- One per mower, 50,000 a year. Turned by hand, it raises and lowers the cutter by 40 mm, in less than one turn, with a stop at each end.
- Datum: top of the guide plate, z up along the cam's axis.
- Foot: a spigot on the plate, 31.7 mm across and 7 mm high.
- Cutter: a glass-filled nylon lug, z 22 to 62, points at the axis. It is a cone, 4.3 mm across at its tip, 18.4 mm from the axis, and 7.6 mm at 22 mm, flattened to 3.8 mm wide. The cutter's wall passes 24 mm from the axis.
- Top: ceiling at z 79; bush of 12.25 mm bore, z 74 to 86, with an O-ring 11.5 x 1.5 in a 14.3 mm seat at its upper end.
- A wave spring, 25 x 19 x 5.5 mm, pushes down from the ceiling with 30 N.
- Knob: 9 mm socket with flats 6.4 mm apart, seated at z 93. It rests on the bush's upper end, z 86, and the cam hangs from it.
- The cutter weighs up to 12 N.

Acetal slides well on the nylon lug without grease, and injection moulding gives the groove without machining.

The groove rises 40 mm in 336°, and its closed ends are the stops. It lies in a helical band, 44 mm across, on a 36 mm tube. A plain 44 mm barrel would be thick all over and would sink. The band clears the cutter's wall by 2 mm.

Four jaws form the outside, so at a jaw's edge the pull is 45° off the radius. With 42.9 mm of lead the flanks there need at least 21° to come free. The lug's cone asks for 25°, which does both, with 0.1 mm of play a side.

The journal narrows to 11.8 mm under the O-ring and ends in a 17° lead-in, so the ring goes on uncut. A low ring on the roof centres the spring. Above the journal, a 9 mm stub with two flats turns with the knob and takes its screw.

CAD program (build123d, mm):

```python
"""Height cam. A barrel cam: less than one turn lifts the cutter through its stroke, and the groove's ends stop it.
z = 0 lies at the lug's middle height, 42 mm above the top of the guide plate."""

import math
from build123d import *

CUT_Z = 71
STROKE = 40
WALL = 3
SMALL_PILOT = 2.3
TOWER_TOP = 226
CUP_H = 93
CUP_OVER_CUT = 22
GUIDE_Z = 141
CAM_CORE, CAM_BAND, GROOVE, KNOB_TURN, JOURNAL = 18, 22, (2.2, 25), 168, 12
BUSH_Z = (218, 230)
RING_LEAD = (1.8, 17)  # length and angle of the lead-in on the journal, over which the O-ring goes
CAM_SPRING = (19, 25, 5.5)  # inside and outside diameter, and fitted length; it presses with 30 N
CUT = Mode.SUBTRACT
TAPER = 0.65
CUP_Z = CUT_Z + CUP_OVER_CUT
LEAD = STROKE * 180 / KNOB_TURN


def peg(d, z0, z1, draft=TAPER):
    """A round solid, d across at z0, that narrows by the draft toward z1."""
    plane, h = Plane((0, 0, z0), x_dir=(1, 0, 0), z_dir=(0, 0, z1 - z0)), abs(z1 - z0)
    return Solid.make_cone(d / 2, d / 2 - h * math.tan(math.radians(draft)), h, plane) if draft else Solid.make_cylinder(d / 2, h, plane)


def boss(d, z0, z1, draft=TAPER):
    add(peg(d, z0, z1, draft))


def bore(d, z0, z1, draft=0):
    add(peg(d, z0, z1, draft), mode=CUT)


def pilot(d, z0, z1):
    """The cored hole of a thread-forming screw that enters at z0."""
    bore(d + 0.1, z0, z1, TAPER)


def turn(profile, mode=Mode.ADD):
    """Revolves a profile of (radius, z) about z; a third size rounds that corner."""
    section = Face(Wire.make_polygon([(r, 0, z) for r, z, *corner in profile]))
    for r, z, radius in (p for p in profile if len(p) > 2):
        section = section.fillet_2d(radius, section.vertices().sort_by_distance((r, 0, z))[:1])
    add(Solid.revolve(section, 360, Axis.Z), mode=mode)


def draw(sketch, z0, z1, draft=1, mode=Mode.ADD):
    """Extrudes a sketch from z0 to z1, narrowing by the draft."""
    solids = [Solid.extrude(face.translate((0, 0, z0)), (0, 0, z1 - z0)) for face in sketch.faces()]
    if draft:
        solids = [s.draft(s.faces().sort_by(Axis.Z)[1:-1], Plane((0, 0, z0), z_dir=(0, 0, z1 - z0)), draft) for s in solids]
    add(solids, mode=mode)


def oblong(w, l, r=0, at=(0, 0)):
    with BuildSketch() as shape:
        with Locations(at):
            RectangleRounded(w, l, r) if r else Rectangle(w, l)
    return shape.sketch


def groove_width(r):
    """Half the height cam's groove at this radius, along its axis."""
    return GROOVE[0] + (r - CAM_CORE) * math.tan(math.radians(GROOVE[1]))


CAM_FOOT, CAM_BORE = 1, 2 * CAM_CORE - 4  # over the guide; at the foot
CAM_Z = CUP_Z + CUP_H
CAM = [z - CAM_Z for z in (GUIDE_Z + WALL + CAM_FOOT, TOWER_TOP - WALL - CAM_SPRING[2], BUSH_Z[1] - 0.4 + RING_LEAD[0], BUSH_Z[1] + 7)]
CAM_MIDDLE, LUG_ANGLE, BAND_TURN = 45, 6, 182  # degrees: the groove's middle, what the lug takes of its ends, and the band each way
KNOB_STUB = 9
KNOB_FLAT = 3.2


def helical(profile, each_way):
    """A profile of (radius, z), swept along the cam's helix so many degrees each way from its middle."""
    rise = LEAD * each_way / 360
    with BuildPart() as band:
        with BuildLine() as path:
            Helix(LEAD, 2 * rise, CAM_BAND, (0, 0, -rise))
        with BuildSketch(Plane.XZ):
            Polygon(*[(r, z - rise) for r, z in profile], align=None)
        sweep(path=path.wire(), is_frenet=True)
    return band.part.rotate(Axis.Z, CAM_MIDDLE - each_way)


foot, roof, journal, top = CAM
inside, lip = CAM_CORE - 0.5, 1.2
with BuildPart() as cam:
    boss(2 * CAM_CORE, foot, roof, 0)
    add(helical([(r, way * (2 * groove_width(CAM_BAND) + lip - groove_width(r))) for r, way in ((inside, -1), (CAM_BAND, -1), (CAM_BAND, 1), (inside, 1))], BAND_TURN))
    add(helical([(r, way * groove_width(r)) for r, way in ((CAM_CORE + 0.1, -1), (CAM_BAND + 1, -1), (CAM_BAND + 1, 1), (CAM_CORE + 0.1, 1))], KNOB_TURN + LUG_ANGLE), mode=CUT)
    r = CAM_SPRING[1] / 2 + 0.3
    turn([(r, roof), (r + 1.8, roof), (r + 1.6, roof + 2.5), (r + 0.4, roof + 2.5)])  # centres the spring
    # the journal: straight under the O-ring, and ending in its lead-in
    r, (lead, angle) = JOURNAL / 2 - 0.1, RING_LEAD
    turn([(0, roof), (JOURNAL / 2, roof), (r, journal - lead - 2), (r, journal - lead, 1), (r - lead * math.tan(math.radians(angle)), journal, 0.3), (0, journal)])
    boss(KNOB_STUB, journal, top)
    with Locations(*[Location((0, 0, 0), (0, 0, CAM_MIDDLE + angle)) * Pos(KNOB_FLAT + 2, 0) for angle in (0, 180)]):
        draw(oblong(4, 12), journal, top, -TAPER, CUT)
    bore(CAM_BORE, foot, roof - WALL, TAPER)
    bore(6.6, roof - WALL, top - 10, TAPER)
    pilot(SMALL_PILOT, top, top - 8)

result = cam.part
```
